At each end of an actuator's slider, two rows of 5 mm balls leave their tracks and must turn back into the slider. One piece does this for both rows. The datum is the slider's end face, at the height of the ball centres.

- Tracks 24 mm each side of the middle; 5.5 mm return bores 12 mm each side, each with a seat 7.5 mm wide and 1.7 mm deep round its end.
- The inside of each turn is a separate half-drum, 4.5 mm in radius and 7 mm long.
- Half of each track is a groove in a fixed wall, 24.5 mm from the middle; balls must be lifted out of it.
- Two M3 threads in the slider, 5.5 mm each side.
- Above, at one end only: a nut's flange, flat at 4.5 mm, and a fixed 10 mm bumper, its centre 8.5 mm up. Floor 6.5 mm below.
- 14 mm lengthwise, screw heads and the 1.5 mm steel retaining plate under them included.
- Balls run at 0.35 m/s in grease. 800 a year.

The curved ball channels would be slow to mill, and 800 a year suits a mould. Acetal slides well against steel balls. The core forms the channels and the cavity the outside, with 0.6° of draft.

Each channel is 5.5 mm across and turns on a 6 mm radius, which joins the 24 and 12 mm lines. At 10.5 mm thick, the cap has 1.75 mm of wall behind the turn. A tongue of 4.4 mm reaches into the wall's groove on each side and scoops the balls out.

A ball would catch on a step, so lips 1.5 mm long enter the seats round the return bores and line the turns up with the slider.

The top is 4.1 mm above the ball line under the nut's flange, at least 0.3 mm clear. In the middle it drops to 2.5 mm and passes 1 mm under the bumper. Pockets from the outer face thin the thick places between the channels. The screws pass through 3.2 mm holes.

The part in FreeCAD (millimetres):

```python
"""Return cap."""

import math

import FreeCAD as App
import Part
from FreeCAD import Vector


def symmetric(half):
    """A whole section from its right half, which is given from the bottom up."""
    return half + [(-x, y, r) for x, y, r in reversed(half)]


def box(x0, y0, x1, y1, r=0):
    return [(x0, y0, r), (x1, y0, r), (x1, y1, r), (x0, y1, r)]


def pair(x, y):
    return [(x, y), (-x, y)]


SLIP = 0.04  # taken off a spigot that is pushed in by hand
BALL_X = 24
TURN_R = 6
TURN_X, RETURN_X = BALL_X - TURN_R, BALL_X - 2 * TURN_R
RETURN_D = 5.5
CAP_L, CAP_H, CAP_X, CAP_DRAFT = 10.5, 9.6, 24.2, 0.6  # the return caps
CAP_DIP, CAP_DIP_X = 0.7, 13  # clears the flange of the ball nut
CAP_TOP = CAP_H / 2 - CAP_DIP
NOTCH_X, NOTCH_Y = 2.5, 2.5  # the floor of a notch in cap and retaining plate, by which they pass under the lower rear bumper
CAP_NOTCH = [(NOTCH_X + CAP_TOP - NOTCH_Y, CAP_TOP, 1), (NOTCH_X, NOTCH_Y, 2)]
CAP_SCREWS = pair(5.5, 0)
CAP_HOLE = 3.2
CAP_SEAT_D, CAP_SEAT = 7.5, 1.7  # round each end of a return bore; lips on cap and guide enter it, and line both up with the tracks
CAP_LIP_D, CAP_LIP = CAP_SEAT_D - SLIP, CAP_SEAT - 0.2
CAP_LIP_PROFILE = [(RETURN_D, 0), (CAP_LIP_D, 0), (CAP_LIP_D, 0.3 - CAP_LIP), (CAP_LIP_D - 0.6, -CAP_LIP), (RETURN_D, -CAP_LIP)]
CAP_CORES = [((-2.6, -3.3, 2.6, NOTCH_Y - 1.5), 8.5), ((8.3, -3.3, 11.5, 2.6), 3.8), ((-11.5, -3.3, -8.3, 2.6), 3.8)]  # limits, depth
TONGUE_D, TONGUE_START = 4.4, 4  # the scoop that lifts the balls out of the base's groove
GUIDE_R, GUIDE_H, GUIDE_PLAY = 4.5, 7, 0.1
Z = Vector(0, 0, 1)


def section(corners, z=0, inset=0):
    """The wire of a section, at height z; its corners run counterclockwise, and inset moves all sides inwards."""
    points = [Vector(x, y, z) for x, y, _ in corners]
    ends, arcs = [], []
    for i, (_, _, radius) in enumerate(corners):
        before = (points[i] - points[i - 1]).normalize()
        after = (points[(i + 1) % len(points)] - points[i]).normalize()
        inwards = (Z.cross(before) + Z.cross(after)) * (1 / (1 + before.dot(after)))
        corner = points[i] + inwards * inset
        if not radius:
            ends.append((corner, corner))
            continue
        turn = before.cross(after).z
        side = 1 if turn > 0 else -1  # -1 at a hollow corner
        r = radius - side * inset
        length = r * abs(turn) / (1 + before.dot(after))
        start, end = corner - before * length, corner + after * length
        middle = corner + inwards * (side * r * (1 - 1 / inwards.Length))
        arcs.append((i, Part.Arc(start, middle, end).toShape()))
        ends.append((start, end))
    arcs = dict(arcs)
    edges = []
    for i in range(len(ends)):
        if i in arcs:
            edges.append(arcs[i])
        edges.append(Part.LineSegment(ends[i][1], ends[(i + 1) % len(ends)][0]).toShape())
    return Part.Wire(edges)


def drafted(corners, z, height, taper):
    """A section extruded from height z, narrowing by the angle taper; a negative height goes down."""
    inset = abs(height) * math.tan(math.radians(taper))
    return Part.makeLoft([section(corners, z), section(corners, z + height, inset)], True, True)


def profile(points):
    """The face of a turned profile, ready to revolve about z."""
    corners = [Vector(d / 2, 0, z) for d, z in points]
    return Part.Face(Part.makePolygon(corners + corners[:1]))


def guide_seat(play):
    """The blank of a return guide, half a drum about y with drafted ends; with play, its seat in the cap."""
    blank = drafted(box(-GUIDE_R - 1, -GUIDE_H / 2 - play, GUIDE_R + 1, GUIDE_H / 2 + play), 0, GUIDE_R + 1, 1)
    drum = Part.makeCylinder(GUIDE_R + play, 2 * GUIDE_H, Vector(0, -GUIDE_H, 0), Vector(0, 1, 0))
    return blank.common(drum)


def ball_turns():
    """The room that the balls and the two return guides take in a return cap."""
    r = RETURN_D / 2
    a, b, c, d = Vector(0, -r, 0), Vector(TURN_R, -r, 0), Vector(TURN_R, r, 0), Vector(0, r, 0)
    half_slot = Part.Wire([
        Part.LineSegment(a, b).toShape(),
        Part.Arc(b, Vector(TURN_R + r, 0, 0), c).toShape(),
        Part.LineSegment(c, d).toShape(),
        Part.LineSegment(d, a).toShape(),
    ])
    room = Part.Face(half_slot).revolve(Vector(0, 0, 0), Vector(0, -1, 0), 180)
    room = room.fuse(guide_seat(GUIDE_PLAY)).removeSplitter()
    return [room.translated(Vector(x, 0, 0)) for x in (-TURN_X, TURN_X)]


def cap_outline():
    return symmetric([(CAP_X, -CAP_H / 2, 0.5), (CAP_X, CAP_H / 2, 0.5), (CAP_DIP_X + 2, CAP_H / 2, 2), (CAP_DIP_X, CAP_TOP, 2), *CAP_NOTCH])


def cap_core(limits, depth):
    """A core-out of a return cap, open to its outer face."""
    core = drafted(box(*limits, 1), CAP_L, -depth, 1)
    floor = [e for e in core.Edges if abs(e.CenterOfMass.z - (CAP_L - depth)) < 1e-3]
    return core.makeFillet(0.6, floor)


def cap_lips():
    """The cap's share of the ring round each return bore: all but the side where the guide lies."""
    lips = profile(CAP_LIP_PROFILE).revolve(Vector(0, 0, 0), Z, 360)
    lips = lips.cut(Part.makeBox(CAP_LIP_D, RETURN_D, CAP_LIP, Vector(0, -RETURN_D / 2, -CAP_LIP)))
    guide_x = TURN_R - GUIDE_R - GUIDE_PLAY
    lips = lips.cut(Part.makeBox(CAP_LIP_D, 2 * CAP_LIP_D, CAP_LIP + 2, Vector(guide_x, -CAP_LIP_D, -CAP_LIP - 1)))
    return [lips.rotated(Vector(0, 0, 0), Z, turn).translated(Vector(x, 0, 0)) for x, turn in ((RETURN_X, 0), (-RETURN_X, 180))]


cap = drafted(cap_outline(), 0, CAP_L, CAP_DRAFT)
for lip in cap_lips():
    cap = cap.fuse(lip)
for x, y in pair(BALL_X, 0):
    cap = cap.fuse(Part.makeCone(TONGUE_D / 2, TONGUE_D / 2 - 0.1, CAP_L - TONGUE_START, Vector(x, y, TONGUE_START)))
cap = cap.removeSplitter()
for room in ball_turns():
    cap = cap.cut(room)
for core in CAP_CORES:
    cap = cap.cut(cap_core(*core))
for x, y in CAP_SCREWS:
    cap = cap.cut(Part.makeCone(CAP_HOLE / 2, CAP_HOLE / 2 + 0.1, CAP_L, Vector(x, y, 0)))

result = cap.removeSplitter()
Part.show(result)
```
